- Weather cover for the electronics of a spray drone, IP55, in sun, rain and cleaning fluid. 60 a year, with money for one simple tool.
- Heights count from the plane of the arms; plan sizes from the centre.
- Floor plate: an octagon at -28 to -26 mm, reaching 176 mm forward, 170 back, 124 to each side and 154 on the diagonals, with a soft seal 3.4 mm wide round its edge.
- Four 40 mm arm tubes leave on the diagonals at height 0, each in a foam ring of 50 mm with a straight-sided foot, as wide, that reaches down to the floor plate.
- Fixing blocks stand inside nose and tail, 30 mm either side of the middle, at -20 mm.
- Inside, cables loop up to 42 mm. A plate at 26 to 28 mm reaches 150 mm fore and aft, 119 to each side and 140 on the diagonals.
- Outside, a beam passes overhead at 75 mm, and posts stand on the arms from 167 mm out.
- A 12 mm status lamp must show at the tail, at height 0, through a clear lens whose 11.8 mm plug is glued into the cover.

One cheap tool and 60 covers a year point to vacuum forming. I use ASA, which stands up to sunlight. A 4 mm sheet drawn over a raised tool thins to about 2.1 mm.

The walls lean by nearly 4 degrees or more, and the sunk panels in them by 3, so that the cover lifts off the tool, and edges are rounded to 8 mm. It measures about 357 × 259 × 112 mm, and its top, at 72 mm, passes 3 mm under the beam. At floor height the wall stands 2.7 mm from the plate, which squeezes the 3.4 mm seal by a fifth. The rim hangs 12 mm below the plate, so water drips off outside the seal.

A routed notch over each arm, 48 mm wide with a round crown, lets the cover drop straight down and presses the foam ring and its foot. Each side has a shallow sunk panel that runs out towards the shoulder, so it doesn't hook on the tool. Four 3.4 mm screw holes and a 12 mm lamp hole are drilled in a jig.

The model, in build123d:

```python
"""Canopy."""

import math
from functools import cache
from build123d import *

UP = (0, 0, 1)
ORIGIN, SIDES = (0, 0, 0), (1, -1)
QUARTERS = [(1, 1), (-1, 1), (-1, -1), (1, -1)]
STANDING = (Align.CENTER, Align.CENTER, Align.MIN)
CLEAR = {3: 3.4, 4: 4.5, 5: 5.5}
ARM_ANGLES = {"front left": 45, "rear left": 135, "rear right": 225, "front right": 315}
FOLD_R = 345
CLAMP_H = 26
FLOOR_Z = -CLAMP_H
CANOPY_SIDE = [(-177, -60), (183, -60), (177, 30), (70, 72), (-135, 72), (-170, 45)]
CANOPY_FRONT = [(131, -60), (127, 0), (123, 32), (113, 48), (20, 86)]
CANOPY_CORNER = [(161, -60), (155, 32), (100, 91)]
CANOPY_RIM, CANOPY_WALL, CANOPY_ROUND, CANOPY_NOTCH = -40, 2.1, 8, 48  # the wall is what a 4 mm sheet draws down to
CANOPY_DRAFT = math.degrees(math.atan2(CANOPY_SIDE[1][0] - CANOPY_SIDE[2][0], CANOPY_SIDE[2][1] - CANOPY_SIDE[1][1]))
FLANK_AT, FLANK_SIZE, FLANK_DRAFT = (6, 125.5, -6), (128, 70), 3  # a sunk panel in each side, which runs out toward the shoulder
LUG_W = 12
LUG_Y = 30
LENS_D = 12
LENS_Z = 0
POST_R = 176


def facing(at, way):
    """A place whose Z axis points that way."""
    return Plane(at, z_dir=way).location


def about_y(half):
    return [*half, *((-x, y, *r) for x, y, *r in reversed(half))]


def outline(corners, plane=Plane.XY):
    """A sketch through corners (x, y) or (x, y, radius)."""
    with BuildSketch(plane) as sketch:
        Polygon(*(corner[:2] for corner in corners), align=None)
        for x, y, radius in (corner for corner in corners if len(corner) == 3):
            fillet(sketch.vertices().sort_by_distance((x, y, 0))[0], radius)
    return sketch.sketch


def boss(d, length, at=ORIGIN, along=UP, mode=Mode.ADD):
    with Locations(facing(at, along)):
        Cylinder(d / 2, length, align=STANDING, mode=mode)


def bore(d, depth, at=ORIGIN, along=UP):
    boss(d, depth, at, along, Mode.SUBTRACT)


def hole(at, along, d, depth, **more):
    return {"at": tuple(at), "along": tuple(along), "d": d, "depth": depth, **more}


def drill(holes):
    for h in holes:
        bore(h.get("ream", h["d"]), h["depth"], h["at"], h["along"])
        if "countersink" in h:
            with Locations(facing(h["at"], h["along"])):
                Cone(h["countersink"] / 2, 0, h["countersink"] / 2, align=STANDING, mode=Mode.SUBTRACT)
        if "tap" in h:
            bore(h["tap"], h["tap_depth"], h["at"], h["along"])


def canopy_wall(end, y, z, inset=0):
    """A place on the canopy's nose (end 1) or tail (end -1), with X pointing out of it."""
    foot_x, foot_z = CANOPY_SIDE[end > 0]
    reach = abs(foot_x) - (z - foot_z) * math.tan(math.radians(CANOPY_DRAFT)) - inset / math.cos(math.radians(CANOPY_DRAFT))
    return Rot(0, 0, 90 - end * 90) * Pos(reach, y, z)


OUT_OF_WALL = Rot(0, 90 - CANOPY_DRAFT, 0)
LUGS = [canopy_wall(end, side * LUG_Y, FLOOR_Z + LUG_W / 2, CANOPY_WALL) for end, side in QUARTERS]
CANOPY_SCREWS = [lug * OUT_OF_WALL * Pos(0, 0, CANOPY_WALL) for lug in LUGS]
LENS = canopy_wall(-1, 0, LENS_Z) * OUT_OF_WALL
CANOPY_HOLES = [hole(place.position, -Plane(place).z_dir, d, 4 * CANOPY_WALL)
                for place, d in [*((screw, CLEAR[3]) for screw in CANOPY_SCREWS), (LENS, LENS_D)]]


@cache
def canopy_core():
    """The sharp-edged body that lies one edge radius inside the canopy's skin."""
    views = [(CANOPY_SIDE, 0), (about_y(CANOPY_FRONT), 90), (about_y(CANOPY_CORNER), 45), (about_y(CANOPY_CORNER), -45)]
    with BuildPart() as core:
        for corners, angle in views:
            with BuildSketch(Plane.XZ.rotated((0, 0, angle))):
                add(outline(corners))
                offset(amount=-CANOPY_ROUND, kind=Kind.INTERSECTION)
            extrude(amount=FOLD_R, both=True, mode=Mode.INTERSECT if angle else Mode.ADD)
    return core.part


@cache
def canopy_body(inset):
    with BuildPart() as body:
        add(canopy_core())
        offset(amount=CANOPY_ROUND - inset, kind=Kind.ARC)
        for side in SIDES:
            floor = Pos(FLANK_AT[0], 0, FLANK_AT[2]) * Rot(0, 0, 90 - side * 90) * Pos(0, inset - FLANK_AT[1], 0) * Rot(90 - FLANK_DRAFT, 0, 0)
            with BuildSketch(Plane(floor)), Locations((0, FLANK_SIZE[1] / 2)):
                RectangleRounded(*(size + inset / 2 for size in FLANK_SIZE), CANOPY_ROUND)
            extrude(amount=CANOPY_ROUND / 2, taper=-60, mode=Mode.SUBTRACT)
    return body.part


with BuildPart() as canopy:
    add(canopy_body(0))
    add(canopy_body(CANOPY_WALL), mode=Mode.SUBTRACT)
    split(bisect_by=Plane.XY.offset(CANOPY_RIM))
    for angle in ARM_ANGLES.values():  # a notch over each arm
        with BuildSketch(Plane.YZ.rotated((0, 0, angle))):
            with Locations((0, CANOPY_RIM)):
                SlotCenterToCenter(-2 * CANOPY_RIM, CANOPY_NOTCH, rotation=90)
        extrude(amount=POST_R, mode=Mode.SUBTRACT)
    drill(CANOPY_HOLES)

result = canopy.part
```
